This shaft joins a drone motor's spinning bell to its bearings. Heights are from the lower face of the lower bearing.

- Two bearings, 12 mm bore, 6 mm wide, at 0 to 6 and 18 to 24 mm. A 0.3 mm shim lies under the lower inner ring.
- The aluminium bell has a 12.00 mm bore from 24 to 33.4 mm, then a recess 14.2 mm wide up to its top at 35 mm.
- A propeller plate with an 8 mm hole lies on the bell and must be centred.
- Below, there is room down to −3.8 mm.

The propeller pulls the bell up with 117 N, and the shaft must pass this to the lower bearing. Torque goes from bell to propeller directly. It turns at up to 3,900 rpm, the bell reaches 95 °C, and moisture gets in. 18,000 a year.

Thrust and side loads pass through here, but no drive torque. The bell pulls up against a head 14 mm wide and 1.5 mm thick, which sits in its recess. At the other end a groove of 11.5 x 1.1 mm, to DIN 471, holds a circlip under the shim, so the 117 N reaches the lower bearing.

The bell's seat is 12.04 mm, 0.04 mm tight. From 20 to 95 °C aluminium outgrows this steel by about 0.01 mm on 12 mm, so the fit stays tight. The bearing seats are 12 mm. Above the head a 7.9 mm spigot stands 6 mm over the bell and centres the propeller plate.

I turn it from 420 stainless, which resists moisture and can be hardened, here to 48 HRC, then grind the seats. It is 43.8 mm long and ends 1 mm above the floor.

CAD program (CadQuery, mm):

```python
"""Motor shaft. The lower face of the lower bearing is at z = 42."""

import cadquery as cq

SHAFT_D = 12
BEARING_W = 6
BEARINGS_Z = (42, 60)
CARRIER_TOP = BEARINGS_Z[1] + BEARING_W
BELL_TOP, SHAFT_HEAD_D, SHAFT_HEAD_T, SPIGOT_D = 77, 14, 1.5, 8

SHAFT_HEAD_Z = BELL_TOP - SHAFT_HEAD_T - 0.1
FLOAT_SHIM = 0.3  # picked at assembly to take up the rotor's end float
GROOVE_Z = BEARINGS_Z[0] - FLOAT_SHIM
SHAFT_END, SHAFT_TOP, GROOVE_D, GROOVE_W = GROOVE_Z - 2.5, BELL_TOP + 6, 11.5, 1.1  # DIN 471 groove

r = SHAFT_D / 2
shaft = (
    cq.Workplane("XZ")
    .polyline([
        (0, SHAFT_END), (r - 0.4, SHAFT_END), (r, SHAFT_END + 0.4),
        (r, GROOVE_Z - GROOVE_W), (GROOVE_D / 2, GROOVE_Z - GROOVE_W), (GROOVE_D / 2, GROOVE_Z), (r, GROOVE_Z),
        (r, CARRIER_TOP), (r + 0.02, CARRIER_TOP + 0.5), (r + 0.02, SHAFT_HEAD_Z),
        (SHAFT_HEAD_D / 2, SHAFT_HEAD_Z), (SHAFT_HEAD_D / 2, SHAFT_HEAD_Z + SHAFT_HEAD_T),
        (SPIGOT_D / 2 - 0.05, SHAFT_HEAD_Z + SHAFT_HEAD_T),
        (SPIGOT_D / 2 - 0.05, SHAFT_TOP - 0.5), (SPIGOT_D / 2 - 0.55, SHAFT_TOP), (0, SHAFT_TOP),
    ])
    .close()
    .revolve(360, (0, 0, 0), (0, 1, 0))
)

result = shaft
```
